Background: the soft running surface of one roller in a double-row omni wheel, for a small robot on smooth indoor floors. Datum: the roller's middle, on its axis.

- The wheel rolls at radius 29 mm, and the roller's axis lies 22.5 mm from the axle.
- Each row has five rollers. The other row is turned 36°, and the wheel must pass from one row to the other without a bump.
- The tread sits on a nylon core, 6 mm in diameter and 20 long, with a 7.4 mm collar, 3 wide, at its middle. The core's ends must stay bare, since they rub on the wheel's arms.
- The other row's space begins 6.75 mm from this axis.
- It carries 5 N in running, 97 N at worst, and should pass on 2 N of drive at 5 N of load.
- 30,000 a year.

The shape follows from the rolling circle: a barrel 13 mm across whose outline is an arc of 29 mm radius, so the wheel stays round along the whole roller.

Its length follows from the handover. The next row takes over at 18°, which is 29 x sin 18° = 9.0 mm from the middle. A 19 mm tread with 0.4 mm rounded edges still carries at 9.2 mm, and it leaves 0.5 mm of core bare at each end.

TPU is moulded straight over the core, which saves gluing 30,000 pieces. It closes round the collar and cannot creep sideways. It is 2.8 mm thick over the collar and 1.9 at the ends.

The mould has to part at the widest point, which is also where the roller touches the floor. A groove 0.05 mm deep there keeps the flash off the floor. Grip of 0.4 is to be tested on dusty floors.

The part in CadQuery (millimetres):

```python
"""Roller tread. A barrel whose arc is the wheel's rolling circle."""

import math
import cadquery as cq

WHEEL_R = 29
ROLLER_D, ROLLER_L, ROLLER_EDGE = 13, 19, 0.4
SEAM_R, SEAM_DEPTH = 0.2, 0.05  # the parting line round a roller, sunk so that its flash stays off the floor
ROLLER_AT = WHEEL_R - ROLLER_D / 2
CORE_D = 6
CORE_L = 20
COLLAR = (7.4, 3)
DRAFT = 1
EDGE = 0.3
LEAN = math.tan(math.radians(DRAFT))


def core_outline():
    """The roller core's section without its bore: a collar in the middle keys the tread."""
    r, (collar, wide) = CORE_D / 2, COLLAR
    half = [(collar / 2 - wide / 2 * LEAN, wide / 2), (r + (CORE_L - wide) / 2 * LEAN, wide / 2 + EDGE), (r, CORE_L / 2), (0, CORE_L / 2)]
    return [*[(x, -z) for x, z in half[::-1]], (collar / 2, 0), *half]


end = math.sqrt(WHEEL_R**2 - (ROLLER_L / 2) ** 2) - ROLLER_AT
core = core_outline()
section = (
    cq.Sketch()
    .segment((end, ROLLER_L / 2), (0, ROLLER_L / 2))
    .segment((0, -ROLLER_L / 2))
    .segment((end, -ROLLER_L / 2))
    .arc((end, -ROLLER_L / 2), (ROLLER_D / 2, 0), (end, ROLLER_L / 2))
    .assemble()
    .vertices(">X")
    .fillet(ROLLER_EDGE)
    .reset()
    .push([(ROLLER_D / 2 + SEAM_R - SEAM_DEPTH, 0)])
    .circle(SEAM_R, mode="s")
    .reset()
    .polygon([*core, core[0]], mode="s")
)

result = cq.Workplane("XZ").placeSketch(section).revolve(360, (0, 0, 0), (0, 1, 0))
```
